A housing holds the two bearings of an upright, hand-turned spindle, which carries a mast with an arm. Heights are in mm from the floor of the recess in which it stands.

- Recess: 80.06 across, 3 deep, in a slide table. Four M6 bolts come up on a 66 circle and reach 14.5 above the recess floor. The table also supports the lower bearing's outer ring.
- Bearings: two 6205 (25 x 52 x 15), centred at 7.5 and 160.5, with a loose spacer between their outer rings.
- A 2 thick plate covers the top at 168, with two M5 x 12 screws on the 66 circle.
- A finger, 8 thick, stands out from the spindle 12 above the top, on the side away from the arm. Angles count from its middle position: the M6 bolts lie 45° and 135° to each side of it, the M5 screws 145°.
- Two hardened stop pins, 8 x 40, stand 18 above the top on the same circle, 104° to each side of the finger's middle position. The finger meets them with up to 32 N m.
- Worst side load: 200 N at height 936.
- Dry, indoors; 200 a year.

The side load sets the task: 200 × (936 − 7.5) / 153 = 1.2 kN on the upper bearing, so both seats must be in line. I turn the housing from 6061-T6 and give it one plain bore from end to end. With the loose spacer no inner shoulder is needed.

The bore is 51.98 mm, a light press for the 52 mm rings. The outside is 80 mm, to fit the recess, and the length of 168 mm brings both bearings flush with the ends, where table and top plate keep them. Chamfers of 0.5 mm lead the rings in.

The wall is 14 mm. On the 66 mm circle this leaves 4 mm of metal on both sides of an M6 thread, and 3 mm beside the 8 mm pin holes. The finger bears on a stop pin at a lever of √(33² − 8²) = 32 mm. The pin takes 32 / 0.032 = 1000 N, so it sits 22 mm deep. The M6 threads are 18.5 mm deep and the M5 threads 16 mm.

CAD program (FreeCAD, mm):

```python
"""Bearing housing. Heights count from the room's floor: the recess floor is z = 682. The finger's middle position is along +Y."""

import math
import FreeCAD as App
import Part
from FreeCAD import Vector

Z = Vector(0, 0, 1)
SIDES = (-1, 1)


def polar(radius, angle):
    return (radius * math.cos(math.radians(angle)), radius * math.sin(math.radians(angle)))


def drill(part, places, d, depth, way):
    """Holes in the part, from each place along a way."""
    return part.cut([Part.makeCylinder(d / 2, depth, place, way) for place in places])


def turned(profile):
    """A piece of revolution about z from its (radius, z) corners."""
    points = [Vector(x, 0, z) for x, z in profile]
    face = Part.Face(Part.makePolygon(points + points[:1]))
    return face.revolve(Vector(0, 0, 0), Z, 360)


RAIL_DECK_Z, RAIL_DECK, RAIL_SEAT = 632, 10, 2  # the deck under the slide table: its underside, its thickness and the depth of the rails' seats in it
RAIL_Z = RAIL_DECK_Z + RAIL_DECK - RAIL_SEAT
CARRIAGE_H = 30
TABLE = 15
SWIVEL_RANGE = 90
TABLE_Z = RAIL_Z + CARRIAGE_H
BEARINGS = {"6205": (25, 33.6, 52, 15), "6004": (20, 27, 42, 12), "6804": (20, 23.8, 32, 7)}  # bore, inner ring, outside, width
BEARING_PRESS = 0.02
HOUSING_D = 80
HOUSING_Z = (TABLE_Z + TABLE - 3, 850)
HOUSING_PCD = 66
HOUSING_BOLTS = [Vector(*polar(HOUSING_PCD / 2, a), TABLE_Z + 6.5) for a in range(45, 360, 90)]
SHUTTER_SCREWS = [Vector(*polar(HOUSING_PCD / 2, a), HOUSING_Z[1] + 2) for a in (235, 305)]
STOP_OFFSET = math.degrees(math.asin(8 / (HOUSING_PCD / 2)))
SWIVEL_STOPS = [Vector(*polar(HOUSING_PCD / 2, 90 + s * (SWIVEL_RANGE + STOP_OFFSET)), HOUSING_Z[1] + 18) for s in SIDES]

(low, high), r, bore = HOUSING_Z, HOUSING_D / 2, (BEARINGS["6205"][2] - BEARING_PRESS) / 2
housing = turned([(bore + 0.5, low), (r - 0.5, low), (r, low + 0.5), (r, high - 0.5), (r - 0.5, high), (bore + 0.5, high), (bore, high - 0.5), (bore, low + 0.5)])
housing = drill(housing, HOUSING_BOLTS, 6, 24, Z)
housing = drill(housing, SHUTTER_SCREWS, 5, 18, -Z)
housing = drill(housing, SWIVEL_STOPS, 8, 40, -Z)

result = housing
Part.show(result)
```
